Design the bracket that carries the pivot of a small measuring lever. The lever multiplies a spindle's movement by five for a dial on which one point is 0.002 mm of spindle travel.

The datum is the spindle's axis, at the height of two pillar tops. These are 12 mm across, 30 mm to each side and 18 mm behind the axis, with M5 screws through them. A 5 mm measuring rod rises on the axis and must not be touched. The lever is 10 mm wide at its pivot, a pin 3 mm across and 24 mm long that lies crosswise, 14 mm behind the axis and 16 mm up. Below, a larger lever swings to within 6 mm of the pillar tops.

The lever pulls up on its pivot with about 4 N. The space is enclosed, with a little oil mist. We make 1,000 machines a year, each with one bracket.

Stiffness matters here, since any movement of the pivot appears on the dial. The base is a plate of 72 × 33 × 6 mm across both pillars. With the rod's hole deducted, 4 N bends it by 4 × 60³ / (48 × 210,000 × 486) = 0.0002 mm, a tenth of a point.

Two lugs rise from it, 7 mm thick and 10.2 mm apart, which gives the lever 0.2 mm of side play. Together they span 24.2 mm, so the 24 mm pin does not stick out. Its holes are 2.98 mm: the pin is pressed in, and only the lever turns on it.

The measuring rod passes through a 6 mm hole with 0.5 mm to spare all round. The underside is flat, so nothing reaches down to the larger lever.

Plate and lugs are milled from one block of C45. Both lugs are reamed in line, which keeps the pivot straight without any joint that could shift. It is blackened against rust.

The part in FreeCAD (millimetres):

```python
"""Gauge bracket."""

import FreeCAD as App
import Part
from FreeCAD import Vector

CLEAR = {2.5: 2.9, 3: 3.4, 4: 4.5, 5: 5.5, 6: 6.6, 8: 9, 10: 11}  # ISO 273, medium
PRESS = 0.02
FLOAT = 0.2
CHEEK_X = 30
GAUGE_SHORT, GAUGE_Z = 14, 572
ROD_D = 5
BRIDGE_Z, BRIDGE_T, BRIDGE_W, BRIDGE_Y, BRIDGE_LUG = 556, 6, 72, (-7, 26), (7, 10)
PILLAR_Y = 18
FINGER_W = 10
FINGER_PIN = (3, 24)
UP = Vector(0, 0, 1)
RIGHT = Vector(1, 0, 0)
SIDES = (1, -1)


def about(size, middle=0):
    return middle - size / 2, middle + size / 2


PILLAR_HOLES = [(s * CHEEK_X, PILLAR_Y) for s in SIDES]


def drill(d, at, way, depth):
    return Part.makeCylinder(d / 2, depth, at, way)


def cross_drill(d, at, way, length):
    return Part.makeCylinder(d / 2, length, at - way * (length / 2), way)


def oblong(us, vs, radius, height):
    """A block on the XY plane with its upright edges rounded."""
    block = Part.makeBox(us[1] - us[0], vs[1] - vs[0], height, Vector(us[0], vs[0], 0))
    upright = [e for e in block.Edges if e.BoundBox.XLength < 1e-3 and e.BoundBox.YLength < 1e-3]
    return block.makeFillet(radius, upright)


pivot, (thick, wide) = GAUGE_Z - BRIDGE_Z, BRIDGE_LUG
bracket = oblong(about(BRIDGE_W), BRIDGE_Y, 4, BRIDGE_T)
for s in SIDES:
    lug = oblong(about(thick, s * (FINGER_W + FLOAT + thick) / 2), about(wide, GAUGE_SHORT), 1, pivot + wide / 2)
    bracket = bracket.fuse(lug)
bracket = bracket.removeSplitter()

holes = [
    cross_drill(FINGER_PIN[0] - PRESS, Vector(0, GAUGE_SHORT, pivot), RIGHT, BRIDGE_W),
    drill(ROD_D + 1, Vector(0, 0, 0), UP, BRIDGE_T),
]
for x, y in PILLAR_HOLES:
    holes.append(drill(CLEAR[5], Vector(x, y, 0), UP, BRIDGE_T))
for hole in holes:
    bracket = bracket.cut(hole)

result = bracket
Part.show(result)
```
